Front shell of a fighting toy's chest, 100,000 a year. Datum: spin axis, underside z = 0, joint with the back shell y = 0, front negative.

- Shoulder stubs, 11 mm, lie on the joint at z 42 and leave at x ±39; each has a 14 mm flange at x 35.4 to 37.2 and a 12 mm rubber friction ring at x 27.6. 20 N on a fist, 103 mm farther out, gives 2.1 N·m.
- Back shell: 2.3 mm screws at x ±24.5; z 54 meeting at y -4, z 20 at y -13.
- Inner frame: screws at (±13.5, z 19.5), seat y -16.2; 50 N rearward.
- Chest button, with corners at (±4.2, z 33.3), (±8.3, 29), (±7.8, 23) and (±3, 13.1), slides through the front; its ears, x ±7.4 to 10.3 and z 24 to 28.6, stop it at y -28.5.
- From above: the head's hook, 6 mm wide, y -20.6 to -17.2; and a 12 mm post on the axis, whose 25 x 12 mm flange must not turn.
- Waist ring, 43 mm wide and 10.2 high (11.5 near the axis), with ears to x ±24.6 at z 2 to 3.6, is trapped below.
- Two ornaments have 3 mm pegs at (±22.8, z 41), y -21.5.
- Two stripes on top, 4.3 mm wide at x ±25.1, each have a key across the joint, y ±2.5 and z 60 to 61.6.

The joint runs through the shoulder axis, so the arms are simply laid in and trapped by their flanges. The shell is ABS, injection moulded and drawn forward, with 1.6 mm walls. Only round the button is it solid back to y -28.5 and about 3 mm thick, where a sink mark is likely; above and below the ears it should be cored from behind to 1.6 mm.

Each stub passes an 11.3 mm hole in an eight-sided boss, and a rib farther in grips the rubber ring in an 11.2 mm seat. A 2.1 N·m blow becomes a couple of about 200 N between boss and rib, roughly 11 MPa on the boss's edge; that needs a test. The rib's mouth is flared so that it does not pinch the ring.

The rivets on the eight-sided bosses are only 0.5 mm high, with flanks at 30° to the face. The diagonal faces in front lean 32° to the draw, which leaves these flanks 2° of draft; rivets 0.7 mm high with flanks at 52° would be undercut there by 0.3 mm. The back shell's designer is asked for the same rivets, since two on each boss lie across the joint.

Tapered 4.6 mm bosses reach back to each screw joint. Two ribs stop 0.2 mm short of the post's flange and keep it from turning. A ledge under the ring's ears stops the torso lifting off.

The button has about 0.25 mm play on each side in its opening. The hook's slot has a funnel, since a child has to find it with the head; a mould slide from above forms it.

The model, in CadQuery, which still lacks the coring round the button:

```python
"""Torso front."""

import math
import cadquery as cq

WALL, DRAFT, TAPER = 1.6, 0.8, 0.7  # TAPER: the draft of bosses and core pins
PILOT = 1.8
BOSS = 4.6
SPIGOT = 0.8  # a boss enters the tube opposite by this much
RING_HALF = 21.6
RING_TOP = 10.2
SKIRT = ((26.6, -17.5, 0.3), (27.2, -16.5, 0.3), (26.8, -17.5, 15), (27.4, -16.5, 15), (27.5, 0, 0), (27.7, 0, 15), (26.4, 20, 0.3), (26.6, 20, 15))
CHEST = ((17.6, -23.5, 11.4), (17.2, -26.5, 18), (17.2, -26.5, 35), (17.6, -22.3, 45), (22.5, 0, 46.8), (22.5, 0, 11), (22, 21, 11.4), (22, 24, 18), (22, 24, 40), (22, 21, 45.5))
FLANK = ((19.5, -30.3, 30.4), (29.5, -30.3, 30.4), (19.7, -29.4, 21), (29, -29.4, 21), (20.5, -24.8, 11.5), (28.2, -24.8, 11.5), (33, -27, 31.6), (32.5, -26, 21), (31, -21, 11.5),
         (16, -26, 31.8), (16, -25, 20), (16.5, -21, 11.5), (33.8, -13.7, 33), (34.1, 0, 34), (34.1, 0, 26), (32, 0, 11.1), (15.5, 0, 34), (15.5, 0, 11.1), (32, 22, 33), (32, 24, 24), (31, 23.5, 17.4), (30, 17, 11.5), (16, 22, 33), (16, 23, 17.4), (16, 17, 11.5))
TOWER_FRONT, TOWER_CREASE, TOWER_EDGE, TOWER_TOP = -21.5, 51, (-10.5, 61), 61.6
TOWER = ((19, TOWER_FRONT, 24), (31.5, TOWER_FRONT, 24), (19, TOWER_FRONT, TOWER_CREASE), (31.5, TOWER_FRONT, TOWER_CREASE), (16.7, -19.5, 24), (16.7, -19.5, 50.5), (32.9, -19.5, 24), (32.9, -19.5, 50.5),
         (18, *TOWER_EDGE), (31, *TOWER_EDGE), (16.55, -9.5, 59.5), (33.05, -9.5, 59.5), (16.4, 0, 24), (33.2, 0, 24), (16.4, 0, 60), (33.2, 0, 60), (18, 0, TOWER_TOP), (31, 0, TOWER_TOP),
         (18, 12, 61.3), (31, 9, 61.3), (33, 9, 59.5), (16.7, 20, 24), (32.8, 20, 24), (32.8, 19, 48), (16.7, 20, 56))
BACK_FIN = ((17.2, 0, 61.5), (30.3, 0, 61.5), (31.4, 0, 59.5), (31.4, 0, 44), (17.2, 0, 44), (18.5, 29, 61), (29.3, 29, 61), (30.8, 29, 59.2), (17.8, 29, 59.2), (30.8, 28, 54), (17.8, 28, 54), (31, 21, 45), (17.6, 21, 45))
BUTTON_BOSS = ((11, -24.5, 38.3), (16.8, -25.5, 33), (16.8, -25.5, 18.5), (9, -23, 11.45), (6, -32.5, 35.4), (10.2, -32.5, 30.5), (9.8, -32.5, 22.5), (4.6, -32.5, 11.6), (11, -20, 38.4), (16.9, -20, 33), (16.9, -20, 18.5), (9.4, -16, 11.35))
TORSO_SCREWS = ((24.5, 54, -4), (24.5, 20, -13))  # x, z and the y where boss and tube meet
SHOULDER_Z = 42
MOUNT_X = (33, 39)
MOUNT_R = (15, 9.4)
RIVET_D = 2.8
FRICTION_RIB, O_RING, O_RING_SEAT = (26.4, 28.8), (8, 2), 11.2
POD_X = 25
POD_PEG = 41
STRIPE_X = 25.1
STRIPE_W = 4.3
BUTTON = ((4.2, 33.3), (8.3, 29), (7.8, 23), (3, 13.1))
BUTTON_Y = (-35, -28.5, -27.1)
GUIDE_Y = -17
HOOK_HALF = 3
HOOK_Y = (-20.6, -18.8, -17.2)
CATCH_Z = 40
SLOT_LEAD = (1, 1.5)
POST_D = 12
POST_Z = (35.1, 58)
POST_FLANGE = (25, 12)
SHELF_Z = 29.5
FRAME_SCREW = (13.5, 19.5)
STUB_D = 11


def sin(angle):
    return math.sin(math.radians(angle))


def cos(angle):
    return math.cos(math.radians(angle))


def tan(angle):
    return math.tan(math.radians(angle))


def polar(radius, angle):
    return radius * cos(angle), radius * sin(angle)


SLOPE = tan(DRAFT)
SIDES = (1, -1)  # the robot's left and right


def polygon_face(points, normal):
    """A flat convex face, its corners sorted by their angle around the middle."""
    middle = sum(points, cq.Vector(0, 0, 0)) * (1 / len(points))
    u = (points[0] - middle).normalized()
    v = normal.cross(u)
    ring = sorted(points, key=lambda p: math.atan2((p - middle).dot(v), (p - middle).dot(u)))
    return cq.Face.makeFromWires(cq.Wire.makePolygon(ring, close=True))


def facets(corners, side=0):
    """A convex block through its corners: on one side (1 or -1), or across the middle (0)."""
    places = dict.fromkeys((s * x, y, z) for x, y, z in corners for s in ((side,) if side else SIDES))
    points = [cq.Vector(*place) for place in places]
    count = len(points)
    faces = {}
    for i in range(count):
        for j in range(i + 1, count):
            for k in range(j + 1, count):
                normal = (points[j] - points[i]).cross(points[k] - points[i])
                if normal.Length < 1e-6:
                    continue
                normal = normal.normalized()
                level = points[i].dot(normal)
                heights = [p.dot(normal) - level for p in points]
                # A plane with all corners on one side of it carries a face
                if min(heights) > -1e-6 or max(heights) < 1e-6:
                    on_plane = tuple(n for n, height in enumerate(heights) if abs(height) < 1e-6)
                    if on_plane not in faces:
                        faces[on_plane] = polygon_face([points[n] for n in on_plane], normal)
    return cq.Solid.makeSolid(cq.Shell.makeShell(list(faces.values())))


def joined(solids):
    return solids[0].fuse(*solids[1:]).clean()


def brick(x0, x1, y0, y1, z0, z1):
    return cq.Solid.makeBox(abs(x1 - x0), abs(y1 - y0), abs(z1 - z0), cq.Vector(min(x0, x1), min(y0, y1), min(z0, z1)))


def gable(x0, x1, y0, y1, z0, z1, ridge=0, side=1):
    """A block that has its full size at y = ridge, and draft from there toward both ends."""
    rows = [(y, abs(y - ridge) * SLOPE) for y in {y0, y1, min(max(ridge, y0), y1)}]
    return facets([(x, y, z) for y, less in rows for x in (x0 + less, x1 - less) for z in (z0 + less, z1 - less)], side)


def rod(d, start, end, draft=0.0):
    """A round from start, where it has the diameter d, to end; with draft it narrows on the way."""
    start = cq.Vector(start)
    way = cq.Vector(end) - start
    if draft:
        return cq.Solid.makeCone(d / 2, d / 2 - way.Length * tan(draft), way.Length, start, way)
    return cq.Solid.makeCylinder(d / 2, way.Length, start, way)


def inset(block, wall):
    """What a wall of even thickness leaves inside a convex block."""
    room = block
    for face in block.Faces():
        out = face.normalAt()
        start = face.Center() - out * wall
        room = room.cut(rod(300, start, start + out * 150))
    return room


def peg_z(d, at, z0, z1, draft=0.0):
    return rod(d, (*at, z0), (*at, z1), draft)


def peg_y(d, at, y0, y1, draft=0.0):
    return rod(d, (at[0], y0, at[1]), (at[0], y1, at[1]), draft)


def peg_x(d, at, x0, x1):
    return rod(d, (x0, *at), (x1, *at))


def pilot(peg, at, mouth, end):
    """The cored hole in which a tapping screw cuts its thread."""
    return peg(PILOT + 0.1, at, mouth, end, TAPER)


def both_sides(outline):
    return [*outline, *((-x, z) for x, z in reversed(outline))]


def mount(side):
    """The eight-sided boss that carries a shoulder."""
    corners = []
    for x, radius in zip((MOUNT_X[0] - 4, *MOUNT_X), (MOUNT_R[0], *MOUNT_R)):
        ring = [polar(radius, 22.5 + 45 * k) for k in range(8)] + [(0, way * radius * (cos(22.5) + 0.008)) for way in SIDES]
        corners += [(x - abs(y) * SLOPE, y, SHOULDER_Z + z) for y, z in ring]
    return facets(corners, side)


def torso_blocks():
    return [facets(SKIRT), facets(CHEST), facets(BUTTON_BOSS), *(facets(block, side) for block in (FLANK, TOWER) for side in SIDES), *(mount(side) for side in SIDES)]


def back_fins():
    return [facets([(x, y - 3 * (y == 0), z) for x, y, z in BACK_FIN], side) for side in SIDES]


def rivets():
    heads = []
    for side in SIDES:
        for angle in range(90, 271, 45):
            at = cq.Vector(side * sum(MOUNT_X) / 2, *polar(sum(MOUNT_R) / 2 * cos(22.5), angle)) + cq.Vector(0, 0, SHOULDER_Z)
            out = cq.Vector(side * (MOUNT_R[0] - MOUNT_R[1]) * cos(22.5), *polar(MOUNT_X[1] - MOUNT_X[0], angle)).normalized()
            heads.append(rod(RIVET_D + 1.7, at - out * 0.5, at + out * 0.5, 60))  # flanks at 30° to the face, as the diagonal faces lean only 32° to the draw
    return heads


def belt_window():
    return gable(-RING_HALF - 0.5, RING_HALF + 0.5, -21, 23, -3, RING_TOP + 0.5)


def torso_room(blocks):
    room = joined([
        *(inset(block, WALL) for block in blocks),
        *(gable(TOWER[1][0] - 5, MOUNT_X[0] - 1, -9.5, 9.5, SHOULDER_Z - 7.5, SHOULDER_Z + 7.5, side=side) for side in SIDES),
        gable(-21, 21, TOWER_FRONT + WALL + 0.4, 10, 13.4, 43.6),
        gable(-20.5, 20.5, -22.6, 10, 15, 30),
    ])
    room = room.cut(brick(-12.5, 12.5, -40, BUTTON_Y[1], 0, 50))
    return joined([
        room,
        belt_window(),
        peg_z(POST_D + 0.5, (0, 0), 40, 50),
        *(peg_x(STUB_D + 0.3, (0, SHOULDER_Z), side * MOUNT_X[0], side * (MOUNT_X[1] + 1)) for side in SIDES),
        *(brick(side * STRIPE_X - STRIPE_W / 2 - 0.1, side * STRIPE_X + STRIPE_W / 2 + 0.1, -2.6, 2.6, TOWER_TOP - 3, TOWER_TOP + 1) for side in SIDES),
    ])


blocks = torso_blocks() + back_fins()
torso_skin = joined(blocks + rivets())
torso_core = joined([inset(block, WALL / 2) for block in blocks])


def in_torso(solid):
    """What of a boss or rib lies inside the torso's skin."""
    return solid.intersect(torso_core)


def torso_shell():
    """The wall, and the ribs in which the shoulders' friction rings run; their mouths are flared so as not to pinch the rings."""
    mouth, depth = O_RING[0] / 2 + O_RING[1] + 0.2, 2.8
    throat = math.sqrt((O_RING_SEAT / 2) ** 2 - depth**2) - 0.05
    lead_in = facets([(40, y * reach, SHOULDER_Z + z * height) for reach, height in ((0, mouth), (depth, throat)) for y in SIDES for z in SIDES])
    front = torso_skin.intersect(brick(-150, 150, -150, 0, -150, 150))
    shell = cq.Workplane(obj=front).cut(cq.Workplane(obj=torso_room(blocks)))
    for side in SIDES:
        root = -28
        rib = gable(FRICTION_RIB[0] - 0.35, FRICTION_RIB[1] + 0.35, root, 0, SHOULDER_Z - 7.5, SHOULDER_Z + 7.5, ridge=root, side=side)
        shell = shell.union(cq.Workplane(obj=in_torso(rib)).cut(peg_x(O_RING_SEAT, (0, SHOULDER_Z), -40, 40)).cut(lead_in))
    return shell


def button_hole():
    return cq.Workplane("XZ", origin=(0, -15, 0)).polyline(both_sides(BUTTON)).close().offset2D(0.38, "intersection").extrude(19, taper=0.6)


def hook_slot():
    """The slot for the head's hook, with a funnel all round."""
    side, front, back, (ahead, around) = HOOK_HALF + 0.3, HOOK_Y[0] - 0.3, HOOK_Y[2] + 0.3, SLOT_LEAD
    top = CHEST[3][2] + 0.5
    rim = [(side + around, y, z) for y in (front - ahead, back + around) for z in (top, 90)]
    return cq.Workplane(obj=brick(-side, side, front, back, CATCH_Z + 2, top)).union(facets([*rim, (side, front, top - 1.7), (side, back, top - 1.7)]))


shell = torso_shell()
# Screw bosses, the ribs that keep the neck post from turning, and the seats of the neck frame
for side in SIDES:
    for x, z, joint in TORSO_SCREWS:
        shell = shell.union(cq.Workplane(obj=in_torso(peg_y(BOSS, (side * x, z), joint, -32, -TAPER))))
        shell = shell.cut(pilot(peg_y, (side * x, z), joint, joint - 12))
    shell = shell.union(cq.Workplane(obj=in_torso(gable(4, 5.8, -30, -POST_FLANGE[1] / 2 - 0.2, POST_Z[0] - 0.3, 46.5, ridge=-30, side=side))))
    x, z = FRAME_SCREW
    seat = joined([peg_y(BOSS, (side * x, z), GUIDE_Y + SPIGOT, -32, -TAPER), gable(x - 0.7, x + 0.7, -32, GUIDE_Y, z, SHELF_Z, ridge=-32, side=side)])
    shell = shell.union(cq.Workplane(obj=in_torso(seat)))
    shell = shell.cut(pilot(peg_y, (side * x, z), GUIDE_Y + SPIGOT, GUIDE_Y - 9))
    shell = shell.cut(peg_y(3.1, (side * (POD_X - 2.2), POD_PEG), TOWER_FRONT, TOWER_FRONT + WALL + 0.1))

result = shell.cut(button_hole()).cut(hook_slot())
```
